Four of these wheels carry and drive a toy robot across hard indoor floors, so 240,000 are needed a year. Each goes on the end of a 3 mm steel axle, over a knurl that runs from 15 to 21 mm from the axle's middle. It has to fit between a bearing face at 13.95 mm and the foot's wall at 22.1 mm. On one side of each foot the boss of a gear pin, 4.2 mm across and 12.6 mm from the axle's centre line, stands out to 14.0 mm. A soft rubber tyre, moulded with a 26 mm bore, 2 mm thick and 6.4 mm wide, must stay on it without glue. The wheel carries up to 10 N and, if its twin slips, the full 60 mN·m at 100 rpm.

The tyre has to hold by its own tension, so the rim is 26.9 mm across and stretches it by 3.5%. A ridge 0.3 mm high round the middle of the rim keeps it from walking off sideways.

The wheel is 7 mm wide, 0.6 mm more than the tyre, which leaves about 0.15 mm to the bearing face and 1 mm to the wall when it sits from 14.1 to 21.1 mm. The gear pin's boss is nearer: a rim flush with the hub would be only 0.1 mm from it, and would rub on it before the hub met the bearing face. So the rim is set back 0.3 mm on both sides, to 6.4 mm wide, and only the hub has the full 7 mm; the rim then clears the boss by 0.25 mm even with the hub against the bearing.

Torque passes through a press fit: a 2.97 mm bore on the 3 mm axle, with the knurl biting in. 60 mN·m at 1.5 mm radius is 40 N round the bore, so the 6 mm hub runs the wheel's full width and covers the whole knurl.

I mould it in acetal. Hub and 1.5 mm rim are joined by a 1.6 mm web in the middle, so both sides are alike, no section is thick enough to sink, and it can go on either way round.

The model, in CadQuery:

```python
"""Drive wheel. Its axis is z and its origin its own middle, which sits 17.6 mm from the axle's middle."""

import cadquery as cq

WHEEL_D = 30
WHEEL_W = 7
TYRE_T = 2
AXLE = (3, 44)
PRESS = 0.03  # interference on the bare shaft; knurls stand 0.08 proud and bite deeper, but are drawn plain
TYRE_STRETCH, TYRE_RIDGE = 1.035, 0.3  # a tyre is drawn as moulded; its rim is larger, and has a ridge that keeps it on


def lathe(profile):
    """A profile of (radius, z) turned about the z axis."""
    return cq.Workplane("XZ").polyline(profile).close().revolve(360, (0, 0, 0), (0, 1, 0))


def bore(d, z0, z1, lead=0.3):
    """A through hole with a lead-in at each end."""
    r, mouth = d / 2, d / 2 + lead - 0.05
    return lathe([(0, z0), (mouth, z0), (r, z0 + lead), (r, z1 - lead), (mouth, z1), (0, z1)])


d = (WHEEL_D - 2 * TYRE_T) * TYRE_STRETCH
wide = WHEEL_W
rim = 1.5
hole = AXLE[0] - PRESS
ridge = TYRE_RIDGE
set_back = 0.3  # how far the rim's faces lie behind the hub's, to clear the boss of the gear pin

r, h, face = d / 2, wide / 2, wide / 2 - set_back
profile = [(0, 0), (r + ridge, 0), (r - 0.01, 0.6), (r - 0.04, face - 0.3), (r - 0.3, face), (r - rim + 0.04, face), (r - rim, 0.8), (3.04, 0.8), (3, h), (0, h)]

result = lathe(profile).mirror("XY", union=True).cut(bore(hole, -h, h))
```
